One end of a stretched rubber ring hooks round this post, which stands on a flat crank 2 mm thick with an M2 thread. Heights are from the crank's top face. A lever 1.5 mm thick turns there between 0.25 and 1.75 mm, and the end of its strut pushes on the post at that level, 3.5 mm from the post's axis, with up to about 75 N. The ring must lie above the lever; its cord is 2.4 mm thick when stretched, and it pulls 28 N sideways, more when a knock stretches it further. Low screw heads pass overhead at 5.0 mm and nothing may touch them, including whatever holds the post. The maker builds 100 aircraft a year, with one post in each.

The height is the tight part: lever, ring and screw share 5.0 mm. I turn the post from 6061-T6 bar in one piece, 4.75 mm tall.

Its foot is a collar, 7 mm in diameter and 1.75 mm high. It meets the strut at 3.5 mm from the axis and lifts the ring's groove to the lever's top face. The groove is 2.5 mm high on a 5.4 mm core, and a 0.5 mm lip of 7 mm diameter keeps the cord from climbing off.

An M2 × 5 screw goes down the middle. Its head sinks 1.5 mm into a 4.3 mm counterbore and ends 4.85 mm above the crank, so 0.15 mm is left. This thins the wall behind the upper part of the groove to 0.55 mm, the post's weakest place. Lower down the core is solid round the 2.2 mm hole, and the screw fills 1.75 mm of the crank's thread.

The part in FreeCAD (millimetres):

```python
"""Crank post. z = 0 is the bottom of the ring's groove, 1.75 above the crank's top face."""

import FreeCAD as App
import Part
from FreeCAD import Vector

M2_CLEAR = 2.2
LINK_BORE = 4.3
CRANK_TOP = 39.5
LEVER_T = 1.5
SHIM = (9, 0.25, 5.2)
LEVER_Z = CRANK_TOP + SHIM[1]
LEVER_TOP = LEVER_Z + LEVER_T
SPOOL_D, SPOOL_RIM, SPOOL_GROOVE, SPOOL_LIP, SPOOL_SEAT = 5.4, 7, 2.5, 0.5, 1.5  # diameters of core and rim, heights of groove and lip, and the z of the screw's seat
collar = LEVER_TOP - CRANK_TOP

p = Part.makeCylinder(SPOOL_D / 2, SPOOL_GROOVE)
p = p.fuse(Part.makeCylinder(SPOOL_RIM / 2, SPOOL_LIP, Vector(0, 0, SPOOL_GROOVE)))
if collar:
    p = p.fuse(Part.makeCylinder(SPOOL_RIM / 2, collar, Vector(0, 0, -collar)))

bore = Part.makeCylinder(M2_CLEAR / 2, collar + SPOOL_GROOVE + SPOOL_LIP + 2, Vector(0, 0, -collar - 1))
counterbore = Part.makeCylinder(LINK_BORE / 2, SPOOL_GROOVE + SPOOL_LIP - SPOOL_SEAT + 1, Vector(0, 0, SPOOL_SEAT))
p = p.cut(bore).cut(counterbore)

result = p.removeSplitter()
Part.show(result)
```
